In helical milling, a dividing head's index plate is turned by a cross shaft. You are designing the gear on the plate's sleeve.

The two shafts cross at 90 degrees, 51 mm apart, and turn one to one. The mating gear is bronze and will be cut to the same tooth data as yours. We own standard hobs only.

The sleeve is 31.98 mm in diameter, with a 5 mm key. From its shoulder to the circlip there are 16 mm for the gear, and the cross shaft's axis passes midway between them. The torque is about 5.2 Nm, both ways, at hand or feed speed. The mating gear dips in oil, inside a closed cover. 400 pairs a year.

Crossed helical gears suit this job: they come off an ordinary hob, and a small end shift does not upset the mesh, as it would with bevels.

For equal gears on square shafts I give both a 45 degree right-hand helix. Module 1.5 with 24 teeth makes the pitch diameter 1.5 x 24 / cos 45° = 50.9 mm. Two such gears fit the 51 mm centres with a trace of extra play.

The teeth touch at a point and slide along each other, so steel against bronze is the right pair, and this one is C45. The load is light: 5.2 / 0.0255 = 204 N at the pitch circle.

The gear fills its 16 mm seat, so shoulder and circlip hold it without spacers. The bore is 32 mm with a broached keyway, and 5.3 mm of steel is left between keyway and tooth root.

The model, in CadQuery:

```python
"""Plate gear."""

from math import acos, atan, cos, degrees, pi, radians, sin, tan
import cadquery as cq

# Involute teeth of 20 degrees, centred on z = 0; a helix is right-handed.
module = 1.5
teeth = 24
width = 16
helix = 45
backlash = 0.1

shaft = 32
key_width, key_depth = 5, 2.3  # DIN 6885: width, depth in hub
edge = 0.5  # chamfer of the bore

pitch_d = module * teeth / cos(radians(helix))
tip_d = pitch_d + 2 * module

r = pitch_d / 2
pressure = atan(tan(radians(20)) / cos(radians(helix)))
base, root, tip = r * cos(pressure), r - 1.25 * module, tip_d / 2
twist = degrees(width * tan(radians(helix)) / r)


def polar(r, angle):
    return r * cos(radians(angle)), r * sin(radians(angle))


def half(radius):
    """Half the angle that a tooth takes up at a radius."""
    roll = acos(base / radius)
    return degrees(pi / 2 / teeth - backlash / 2 / r + tan(pressure) - pressure - tan(roll) + roll)


# The toothed rim, with a tooth on +x halfway across
flank = r - 0.2 * module
rim = cq.Workplane("XY", origin=(0, 0, -width / 2)).moveTo(*polar(root, -twist / 2 - half(root)))
for k in range(teeth):
    centre = 360 * k / teeth - twist / 2
    rim = (
        rim.threePointArc(polar(flank, centre - half(flank)), polar(tip, centre - half(tip)))
        .threePointArc(polar(tip, centre), polar(tip, centre + half(tip)))
        .threePointArc(polar(flank, centre + half(flank)), polar(root, centre + half(root)))
        .threePointArc(polar(root, centre + 180 / teeth), polar(root, centre + 360 / teeth - half(root)))
    )
wheel = rim.close().twistExtrude(width, twist)

# Bore, chamfered at both ends
bore = (
    cq.Workplane("XZ")
    .polyline([
        (0, -width / 2),
        (shaft / 2 + edge, -width / 2),
        (shaft / 2, -width / 2 + edge),
        (shaft / 2, width / 2 - edge),
        (shaft / 2 + edge, width / 2),
        (0, width / 2),
    ])
    .close()
    .revolve(360, (0, 0, 0), (0, 1, 0))
)

keyway = cq.Workplane("XY").box(shaft / 2 + key_depth, key_width, 2 * width, centered=(False, True, True))

result = wheel.cut(bore).cut(keyway)
```
